Each swinging track of a bomb disposal robot is turned by a roller chain, and this pinion drives that chain; 240 are needed a year. The chain is 08B-1 (12.7 mm pitch, 8.51 mm rollers) and runs to a 38-tooth wheel that needs 136 Nm, and 201 Nm at the peak, at 17°/s. A blow to the track can load it with 260 Nm. The gearmotor gives 44 Nm, and 70 Nm at the peak. Its output is a 6 × 11 × 14 spline that floats, with a collar against which the pinion's inner end rests and an M5 end thread. From that end, two drawn-cup needle bearings for a 20 mm shaft fill the first 23.5 mm, and the chain's middle lies at 32 mm. The bearings must take all the chain pull. Water and grit reach the teeth.

The wheel's 136 Nm against the motor's 44 Nm asks for a ratio of at least 3.1. Eleven teeth give 38/11 = 3.45, so the motor sees 39 Nm, and 58 Nm at the peak. A blow of 260 Nm puts 75 Nm on it, 5 Nm above its own peak, so its maker must confirm that the gearhead stands this for an instant.

The needles run directly on the pinion, so its journal must be hard and round. I turn it from 16MnCr5, mill the teeth and broach the spline while it is soft, then case-harden it and grind the 20 mm journal to h6. A looser journal would tilt and hand the chain's pull to the gearhead's spline.

The journal is 25 mm long. A 23 mm collar separates it from the 7 mm wide teeth, which end in points and measure 49.3 mm over their tips. A blow of 260 Nm pulls the chain with 3.4 kN, 15.5 mm outside the outer bearing's middle. That bends the journal with 52 Nm, or about 88 MPa over the spline. A 1 mm fillet behind the teeth guards against quench cracks.

The part in CadQuery (millimetres):

```python
"""Flipper pinion. Its inner end lies at z = -18, and the chain's middle at z = 14."""

import math
import cadquery as cq

LEAD_IN = 0.3


def polar(radius, angle, at=(0, 0)):
    return at[0] + radius * math.cos(math.radians(angle)), at[1] + radius * math.sin(math.radians(angle))


PITCH, ROLLER, TOOTH_W = 12.7, 8.51, 7  # ISO 606 08B-1: it breaks at 18 kN, and is pulled with 1.8 kN, or 2.6 kN at the peak
FLIPPER_PINION_TEETH = 11
CHAIN_Z = 10.5
CHAIN_FACE = CHAIN_Z + TOOTH_W
PINION_FILLET = 1  # behind the hardened teeth, against quench cracks
FLIPPER_MOTOR_Z = -21
ECCENTRIC_END = 6
FLIPPER_PINION_Z = FLIPPER_MOTOR_Z + 3
JOURNAL_D = 20
COLLAR_D = 23


def spline(length):
    """ISO 14, 6 x 11 x 14."""
    plane = cq.Workplane("XY", origin=(0, 0, FLIPPER_PINION_Z))
    grooves = plane.polarArray(6, 0, 360, 6).rect(4, 3).extrude(length)
    return grooves.intersect(plane.circle(14 / 2).extrude(length)).union(plane.circle(11 / 2).extrude(length))


def chain_radius(teeth):
    return PITCH / 2 / math.sin(math.pi / teeth)


def chain_tips(teeth):
    """The blank's diameter for the teeth, within ISO 606; the gaps between 11 teeth meet just inside it."""
    return round(2 * chain_radius(teeth) + 0.6 * ROLLER)


def chain_gap(teeth):
    """The ISO 606 tooth gap of a chain wheel, on +X: a roller seat between two round flanks."""
    centre, bed, flank, half = (chain_radius(teeth), 0), 0.51 * ROLLER, 0.12 * ROLLER * (teeth + 2), 61 - 45 / teeth
    pivot, sweep = polar(bed + flank, 180 - half, centre), math.degrees(0.7 * ROLLER / flank)
    upper = [polar(flank, share * sweep - half, pivot) for share in (1, 0.5, 0)]
    lower = [(x, -y) for x, y in upper[::-1]]
    return (
        cq.Workplane("XY", origin=(0, 0, CHAIN_Z))
        .moveTo(*upper[0])
        .threePointArc(upper[1], upper[2])
        .threePointArc(polar(bed, 180, centre), lower[0])
        .threePointArc(lower[1], lower[2])
        .lineTo(centre[0] + ROLLER, 0)
        .close()
        .extrude(TOOTH_W)
    )


def make_flipper_pinion():
    """A splined chain pinion; the needles run on its hardened and ground journal."""
    start, collar, back, end = FLIPPER_PINION_Z, ECCENTRIC_END + 1, CHAIN_Z, CHAIN_FACE
    journal_r, collar_r, tip_r = JOURNAL_D / 2, COLLAR_D / 2, chain_tips(FLIPPER_PINION_TEETH) / 2
    part = (
        cq.Workplane("XZ")
        .moveTo(0, start)
        .lineTo(journal_r - LEAD_IN, start)
        .lineTo(journal_r, start + LEAD_IN)
        .lineTo(journal_r, collar)
        .lineTo(collar_r - LEAD_IN, collar)
        .lineTo(collar_r, collar + LEAD_IN)
        .lineTo(collar_r, back - PINION_FILLET)
        .tangentArcPoint((collar_r + PINION_FILLET, back), relative=False)
        .lineTo(tip_r, back)
        .lineTo(tip_r, end)
        .lineTo(0, end)
        .close()
        .revolve(360, (0, 0), (0, 1))
    )
    gap = chain_gap(FLIPPER_PINION_TEETH)
    for k in range(FLIPPER_PINION_TEETH):
        part = part.cut(gap.rotate((0, 0, 0), (0, 0, 1), 360 * k / FLIPPER_PINION_TEETH))
    return part.cut(spline(end - start))


result = make_flipper_pinion()
```
